At the tail of a chip conveyor the belt's rollers turn round two fixed, hardened rings. Each ring needs a mount on the casing's side.

- The ring is 41 mm outside, 20 mm bore with 1 mm chamfers, and 10 mm wide. Its outer face stands 28 mm inboard of the casing wall's inner face.
- It is held by an M8 bolt and a 28 mm washer from inboard, and must come off for replacement.
- The wall here is a 4 mm steel plate with a 20.2 mm hole, its inner face flush with the wall's.
- Between ring and wall the belt's side links sweep round, as near as 16.5 mm to the ring's axis.
- In a jam both belt runs pull on the ring, 2 kN together, toward the discharge end.
- An upright stay of 5 mm steel, 19 to 24 mm inboard of the wall's inner face, cradles the mount from the discharge side in a hollow of 15 mm radius. It is welded to the mount and to the upper roller track, and leads the pull into that track.
- Coolant and fines all round. Two per conveyor, 200 conveyors a year.

This is a short stub with a replaceable ring on its end, propped by the stay. I turn it from S355 bar, which is strong and welds readily; the hard wearing surface stays in the ring.

The neck is 30 mm in diameter and 28 long, which leaves the side links 1.5 mm. With 2 kN at the ring's middle, 33 mm from the wall, bending without the stay would be 66 N m, or 25 MPa in the neck, and the 4 mm plate would have to bear that moment too. The stay spares the plate most of it: its middle is 11.5 mm from the load, which leaves 23 N m, or 9 MPa, in the neck there. So the bush must be welded to the stay as well as to the plate.

A spigot of 20 × 4 mm centres the bush in the plate's hole for welding. At the other end the ring sits on a seat of 19.7 mm, loose enough to draw off after years in coolant. The seat is 9.7 mm long, 0.3 shorter than the ring, so the washer clamps the ring against the shoulder and not the bush's end. The M8 thread is 15 mm deep. A 0.8 mm radius at the seat's root eases the step, and the ring's chamfered bore clears it.

CAD program (build123d, mm):

```python
"""Tail bush. The tail ring is bolted on its seat, and the side links pass its neck. Origin: the shoulder on the wall plate's inner face; +z points inboard."""

from build123d import *

CORE = {5: 4.2, 8: 6.8}  # tap drills
WIDTH = 451
WALL = 3
STOUT = 4
SIDE_X = WIDTH / 2
INNER_X = SIDE_X - WALL
BUSH_NECK, BUSH_SPIGOT, BUSH_ROOT_R, BUSH_THREAD, EDGE = 30, 20, 0.8, 15, 0.5
TAIL_RING_W = 10
TAIL_RING_BORE = 20
TAIL_RING_PLAY = 0.3
WING_X = 174.5
WING_T = 2
LEAF_GAP = 0.2
ROLLER_W = 16
ROLLER_GAP = 0.3
FLANGE_T = 2.5
ROLLER_X = WING_X + 2 * WING_T + LEAF_GAP + ROLLER_GAP + FLANGE_T + ROLLER_W / 2
TAIL_RING_X = ROLLER_X + TAIL_RING_W / 2  # the ring's outer face, on the bush's shoulder
NECK_L = INNER_X - TAIL_RING_X
BUSH_L, BUSH_SEAT = NECK_L + TAIL_RING_W - TAIL_RING_PLAY, TAIL_RING_BORE - TAIL_RING_PLAY
THREAD_RUN_OUT = 4


def circles(part, d):
    """A part's round edges of that diameter."""
    return part.edges().filter_by(GeomType.CIRCLE).filter_by(lambda edge: abs(2 * edge.radius - d) < 1e-4)


ON_BASE, HANGING = (Align.CENTER, Align.CENTER, Align.MIN), (Align.CENTER, Align.CENTER, Align.MAX)
CUT = Mode.SUBTRACT


def blind_thread(d, depth):
    """The room of a blind tapped hole."""
    with BuildPart() as part:
        Cylinder(d / 2, depth, align=HANGING)
        Cylinder(CORE[d] / 2, depth + THREAD_RUN_OUT, align=HANGING)
        with Locations((0, 0, -depth - THREAD_RUN_OUT)):
            Cone(0, CORE[d] / 2, 0.3 * CORE[d], align=HANGING)
    return part.part


with BuildPart() as part:
    Cylinder(BUSH_SPIGOT / 2, STOUT, align=HANGING)
    Cylinder(BUSH_NECK / 2, NECK_L, align=ON_BASE)
    Cylinder(BUSH_SEAT / 2, BUSH_L, align=ON_BASE)
    root, end = circles(part, BUSH_SEAT).sort_by(Axis.Z)
    fillet(root, BUSH_ROOT_R)
    chamfer([end, *circles(part, BUSH_NECK), circles(part, BUSH_SPIGOT).sort_by(Axis.Z)[0]], EDGE)
    with Locations((0, 0, BUSH_L)):
        add(blind_thread(8, BUSH_THREAD), mode=CUT)

result = part.part
```
